Two links in each stamp, 40,000 a year, swing the ink pad aside as the type comes down. Each turns on the end of the 4.95 mm type shaft and on a 4 mm pin in the pad carrier's arm; at rest the pin's axis lies 8.5 mm in front of the shaft's and 16 mm below it. The pin leaves 1.0 mm between the arm and its own head, the frame's leg runs 1.9 mm outside the arm, and when the pad sticks at the start of a stroke the link is pushed endways with 85 N.

The positions at rest fix the length between centres: √(8.5² + 16²) = 18.1 mm. What remains is a flat bar thin enough for the 1.0 mm under the pin's head. I take 0.8 mm, which leaves 0.2 mm to turn freely.

Thin bars in compression can buckle, so I check that first. At 8.2 mm wide, this one would take about 2,000 N against the 85 N it sees. Beside the larger hole, 85 / (3.15 × 0.8) gives 34 MPa.

The holes are 5.05 and 4.1 mm, 0.1 mm over shaft and pin, because play here is lost from the pad's pressure on the type. Hard spring steel strip resists wear in such narrow bearings and needs no heat treatment afterwards. Outline and holes are cut in one stroke of a compound die, so the centre distance repeats; tumbling and blackening follow.

The part in FreeCAD (millimetres):

```python
"""Link."""

import FreeCAD as App
import Part
from FreeCAD import Vector

AXIS_Y, AXIS_Z = 4.5, 45
SHAFT_D = 4.95
PIVOT, CRANK = (-13, 29), 9
LINK_PIN_D = 4
LINK_T = 0.8
LINK_W = 8.2
LINK_PIN = (PIVOT[0] + CRANK, PIVOT[1])
LINK = Vector(*LINK_PIN) - Vector(AXIS_Y, AXIS_Z)

LINK_HOLES = [(0, 0, SHAFT_D + 0.1), (LINK.Length, 0, LINK_PIN_D + 0.1)]

result = Part.makeBox(
    LINK.Length + LINK_W, LINK_W, LINK_T, Vector(-LINK_W / 2, -LINK_W / 2, 0)
)
upright = [e for e in result.Edges if e.BoundBox.ZLength > LINK_T / 2]
result = result.makeFillet(LINK_W / 2 - 0.1, upright)

for x, y, d in LINK_HOLES:
    result = result.cut(Part.makeCylinder(d / 2, LINK_T, Vector(x, y, 0)))

Part.show(result)
```
